Base jaw of a power vise; two per vise, 600 a year. Heights are from the slideway's floor; x from the vise's axis, jaws open. It travels 7 mm inward.
- Slideway 35.00 wide; guide plates above from 23.0 to 36.5, with 25 between them
- Fixed centre cover: x up to 14.65, height 27.5 to 34, which the jaw must overlap and clear
- Wedge head: underside centre at x 0, height 11.3. Its wing leans 26.57° from vertical toward the axis, faces 20.52 and 26.98 from that centre, square to the slope; 17.5 wide on an 8 mm web
- Rest of the wedge: core face 12.7 from that centre, square to the slope; stem 24 in diameter below the head; two ears that reach across the slideway into slots in its walls, 7 wide and 11 high from the head's underside, on roots that widen to 18 at the bottom
- Top jaws: crossed 10 mm tongues, two M8 screws 18 apart
- Switch cam in the outer end: 10 wide, one M4 screw
- Load: 9.2 kN outward or 9.6 kN inward, 25 above the jaw's top
- Top at 52 at most; outer end within x 65
- Coolant and chips; wipers in the guide plates touch the jaw's sides, and wipers in the centre cover touch it from below; must be regreasable

The load tips the jaw as much as it pushes it, so I want a long, hard foot. It is 16MnCr5, milled from flat bar, case-hardened and ground.

The foot is 34.94 mm wide and 22.96 mm high. A 4 mm nose reaches inward under the centre cover and brings the shoulders to 48.5 mm. The neck, 24.7 mm wide, passes between the plates without guiding.

A slanted T-slot, 18 mm wide, takes the wing and leaves about 7.7 mm of wall on each side of the foot. Its roots are drilled holes of 3 and 4 mm, which round the notches and let the tools run out.

An undercut 11 mm deep lets the inner pads pass 0.3 mm over the cover. Its lower corner is rounded R4, since the hook carries the closing pull there.

The top, at 41.5 mm, has four pads between crossed 10 mm grooves. An arch in the outer end seats the cam. Above it a nipple hole feeds drillings to the side walls, shoulders, sole and slot.

CAD program (build123d, mm):

```python
"""Jaw. x runs outward from the inner end of its pads, 11.5 from the vise's axis with the jaws open; heights are from its underside.

Only BODY_H, FLOOR_Z and HEAD_Z are heights over the underside of the vise's body, and CROSS_Z over that of the guide plates.
"""

import math
from build123d import *

TRAVEL = 14  # of the piston
STROKE = 7  # of each jaw
SLOPE = math.degrees(math.atan2(STROKE, TRAVEL))  # of the wedge, from the cylinder's axis
PLAY = 0.04  # of ground slides and of pilots
CLEAR = 0.3  # between faces that pass without touching
EDGE = 0.3  # chamfer at seams and at the mouths of holes
LEAD_IN = 0.5  # chamfer on outer edges and where pieces go together
G18 = 9.728  # G1/8 of ISO 228
COARSE = {4: (0.7, 3.3), 5: (0.8, 4.2), 6: (1, 5), 8: (1.25, 6.8), 10: (1.5, 8.5), G18: (0.907, 8.8)}
REAM_STOCK, REAM_SPARE = 0.2, 0.6  # the drill is so much smaller, and goes so much deeper, than the reamer
BODY_H = 61.5
SLIDE_W = 35
FLOOR_Z = 38.5
POCKET_H = 3
WEB_W = 8
LIP_IN, LIP_OUT, SLOT_OUT = 13, 20.5, 27
EAR_W = 7
EAR_H = 11
HEAD_Z = FLOOR_Z - POCKET_H + CLEAR + TRAVEL  # underside of the head, jaws open
ROOT_UNDERCUT = 0.15  # below the ground face
LIP_ROOT_D = 3
LIP_ROOT = LIP_ROOT_D, LIP_OUT - ROOT_UNDERCUT + LIP_ROOT_D / 2, 8.3
FLOOR_ROOT = 4, SLOT_OUT, 7.1
GAP_W = 25  # between the plates
CROSS_Z = 4.5
LID_T = 6.5
JAW_X = 11.5  # inner end from the axis, open
JAW_L, JAW_H = 44.5, 41.5
FOOT_H = BODY_H - FLOOR_Z - PLAY
FOOT_PLAY = 0.06  # sideways; the T-slot spreads a little under load
FOOT_W = SLIDE_W - FOOT_PLAY
NECK_W = GAP_W - CLEAR  # the neck doesn't guide; only the wipers touch it
NOSE_L = 4  # the foot reaches further in at its top, which keeps the lips whole and lengthens the guide
THROAT_W = 22  # between the rails, which pass the stem
SLOT_W = 18  # of the T-slot
FACET = 1  # the foot's corners lie back by this much
KEY_W, KEY_H, KEY_X = 10, 4.5, 23.5  # crossed grooves, H7, for the tongues of the top jaws
TOP_M, TOP_X, TOP_DEPTH = 8, (19, 37), 11  # threads for the top jaws
LIP_GAP = 0.3  # over the centre cover
UNDERCUT_L, UNDERCUT_R = 11, 4  # room for the centre cover, rounded where the hook joins the neck
HOOK_H = 25  # top of the lips
ROOT_TOP = 31.5  # the roots of the T-slot have run out into the undercut here
UNDERCUT_Z = BODY_H - FLOOR_Z + CROSS_Z + LID_T + LIP_GAP
ARCH_W, ARCH_H = 10, 12  # seat for the cam of a proximity switch
ARCH_L, CAM_M, CAM_DEPTH = 10, 4, 6  # the cam's screw goes into its back
NIPPLE_Y, NIPPLE_Z = -7, 16.5
GREASE_D, GREASE_X = 3.5, 28  # cross way from the nipple to both walls
BRANCH_D, BRANCH_Y, FURROW_H = 2, 14.8, 0.5  # from it to a furrow along each shoulder and each side of the sole
SHOULDER_FURROW, SOLE_FURROW = (3, 32), (10, 34)
CUP_L, CUP_W, CUP_H = WEB_W, 4, 0.8  # from it to a cup in the T-slot's floor
NIPPLE_D = 5
NIPPLE_SEAT = 6.5
UP = (Align.CENTER, Align.CENTER, Align.MIN)
DOWN = (Align.CENTER, Align.CENTER, Align.MAX)
LEAN = Rot(0, -SLOPE, 0)  # its x is the offset of a slope, and its z runs up the slope


def polar(radius, angle):
    return radius * math.cos(math.radians(angle)), radius * math.sin(math.radians(angle))


def on_slope(offset, z):
    """The point (x, z) at height z of the slope that lies offset from the middle of the wedge head's underside."""
    return (offset - z * math.sin(math.radians(SLOPE))) / math.cos(math.radians(SLOPE)), z


def across_slope(x, z):
    """The offset of the slope through the point (x, z), and how far up that slope the point lies."""
    return polar(math.hypot(x, z), math.degrees(math.atan2(z, x)) - SLOPE)


WEDGE_IN_JAW = (-JAW_X, HEAD_Z - FLOOR_Z)
JAW_LEAN = Pos(WEDGE_IN_JAW[0], 0, WEDGE_IN_JAW[1]) * LEAN
EAR_ROOT = across_slope(EAR_W / 2, EAR_H)[0]
RAIL_IN = EAR_ROOT + CLEAR  # the rails end on a slope, so that they pass the ears when the jaw is slid on
CUP_UP = across_slope(*on_slope(SLOT_OUT, NIPPLE_Z - WEDGE_IN_JAW[1]))[1]


def drilled(d, depth, mouth=EDGE):
    """A hole down from each current location, with a chamfer at its mouth."""
    Cylinder(d / 2, depth, align=DOWN, mode=Mode.SUBTRACT)
    if mouth:
        Cone(d / 2, d / 2 + mouth, mouth, align=DOWN, mode=Mode.SUBTRACT)


def core_depth(d, depth, spare=3, series=COARSE):
    """Depth of the tap drill, which goes some pitches past the thread."""
    return round(depth + spare * series[d][0] + 0.05, 1)


def tapped(d, depth, spare=3, series=COARSE, mouth=EDGE):
    drilled(d, depth, mouth)
    drilled(series[d][1], core_depth(d, depth, spare, series), 0)


def reamed(d, depth):
    drilled(d, depth)
    drilled(round(d - REAM_STOCK, 1), depth + REAM_SPARE, 0)


def root_holes(root, lean, low, high):
    """Both holes of one root of the hook, between two heights over the wedge head's underside."""
    d, offset, y = root
    start, end = (across_slope(*on_slope(offset, z))[1] for z in (low, high))
    with Locations(lean * Pos(offset, y, start), lean * Pos(offset, -y, start)):
        Cylinder(d / 2, end - start, align=UP, mode=Mode.SUBTRACT)


def furrow(ends, y, z):
    """A round-bottomed groove along x; y and z are those of its axis."""
    with BuildSketch(Plane.XY.offset(z)) as half, Locations((sum(ends) / 2, y)):
        SlotCenterToCenter(ends[1] - ends[0], BRANCH_D)
        Rectangle(JAW_L, BRANCH_D, align=(Align.CENTER, Align.MIN), mode=Mode.INTERSECT)
    revolve(half.sketch, Axis((0, y, z), (1, 0, 0)), mode=Mode.SUBTRACT)


def jaw_outline():
    side = [(-NOSE_L, -FOOT_W / 2), (JAW_L - FACET, -FOOT_W / 2), (JAW_L, -GAP_W / 2)]
    with BuildSketch() as outline:
        Polygon(*side, *[(x, -y) for x, y in reversed(side)], align=None)
    return outline.sketch


def pad_outlines():
    with BuildSketch() as pads:
        Rectangle(JAW_L, NECK_W, align=(Align.MIN, Align.CENTER))
        with Locations((KEY_X, 0)):
            Rectangle(KEY_W, SLIDE_W, mode=Mode.SUBTRACT)
            Rectangle(2 * JAW_L, KEY_W, mode=Mode.SUBTRACT)
        chamfer(pads.vertices(), LEAD_IN)
    return pads.sketch


def slope_band(inner, outer, low, high, origin=(0, 0)):
    """The strip between two slopes and two heights, in the plane XZ."""
    corners = [on_slope(inner, low), on_slope(outer, low), on_slope(outer, high), on_slope(inner, high)]
    with BuildSketch(Plane.XZ) as band:
        Polygon(*[(x + origin[0], z + origin[1]) for x, z in corners], align=None)
    return band.sketch


def bottom_face(part):
    return part.faces().filter_by(Plane.XY).sort_by(Axis.Z)[0]


with BuildPart() as jaw:
    # foot, neck and the four pads
    extrude(jaw_outline(), FOOT_H)
    chamfer(bottom_face(jaw).edges(), LEAD_IN)
    with Locations((JAW_L / 2, 0, FOOT_H)):
        Box(JAW_L, NECK_W, JAW_H - KEY_H - FOOT_H, align=UP)
    with Locations((-NOSE_L / 2, 0, FOOT_H)):
        Box(NOSE_L, NECK_W, HOOK_H - FOOT_H, align=UP)
    extrude(Pos(0, 0, JAW_H) * pad_outlines(), -KEY_H)
    chamfer(jaw.edges().group_by(Axis.Z)[-1], EDGE)
    # the inner pads overhang the centre cover
    with BuildSketch(Plane.XZ) as undercut:
        with Locations((0, HOOK_H)):
            Rectangle(2 * UNDERCUT_L, UNDERCUT_Z - HOOK_H, align=(Align.CENTER, Align.MIN))
        fillet(undercut.vertices().group_by(Axis.Y)[0], UNDERCUT_R)
    extrude(amount=SLIDE_W, both=True, mode=Mode.SUBTRACT)
    # slanted ends of the rails, the throat between them, and the T-slot for the wedge's wing with its rounded roots
    low, high = -WEDGE_IN_JAW[1], HOOK_H + UNDERCUT_R - WEDGE_IN_JAW[1]
    for inner, outer, width in ((0, RAIL_IN, SLIDE_W), (0, LIP_IN, THROAT_W), (0, LIP_OUT, WEB_W + 2 * CLEAR), (LIP_OUT, SLOT_OUT, SLOT_W)):
        extrude(slope_band(inner, outer, low, high, WEDGE_IN_JAW), width / 2, both=True, mode=Mode.SUBTRACT)
    for root in (LIP_ROOT, FLOOR_ROOT):
        root_holes(root, JAW_LEAN, low - 1, ROOT_TOP - WEDGE_IN_JAW[1])
    # arch with the thread for a switch cam, and the threads for the top jaw
    with BuildSketch(Plane.YZ.offset(JAW_L)):
        SlotOverall(2 * ARCH_H, ARCH_W, rotation=90)
    extrude(amount=-ARCH_L, mode=Mode.SUBTRACT)
    with Locations(Pos(JAW_L - ARCH_L, 0, ARCH_H / 2) * Rot(0, 90, 0)):
        tapped(CAM_M, CAM_DEPTH)
    with Locations(*[(x, 0, JAW_H - KEY_H) for x in TOP_X]):
        tapped(TOP_M, TOP_DEPTH, mouth=0)
    # grease ways: from the nipple to both walls, to shoulders and sole, and to the cup that feeds slope and lips
    with Locations(Pos(JAW_L, NIPPLE_Y, NIPPLE_Z) * Rot(0, 90, 0)):
        reamed(NIPPLE_D, NIPPLE_SEAT)
        drilled(GREASE_D, JAW_L - GREASE_X, 0)
    with Locations(Pos(GREASE_X, 0, NIPPLE_Z) * Rot(90, 0, 0)):
        Hole(GREASE_D / 2)
    for y in (BRANCH_Y, -BRANCH_Y):
        with Locations((GREASE_X, y, FOOT_H)):
            drilled(BRANCH_D, FOOT_H, 0)
        furrow(SHOULDER_FURROW, y, FOOT_H - FURROW_H + BRANCH_D / 2)
        furrow(SOLE_FURROW, y, FURROW_H - BRANCH_D / 2)
    with Locations(Pos(GREASE_X, 0, NIPPLE_Z) * Rot(0, 90, 0)):
        drilled(GREASE_D, GREASE_X, 0)
    with BuildSketch(Plane(JAW_LEAN * Pos(SLOT_OUT, 0, CUP_UP) * Rot(0, 90, 0))):
        SlotOverall(CUP_L, CUP_W, rotation=90)
    extrude(amount=CUP_H, mode=Mode.SUBTRACT)

result = jaw.part
```
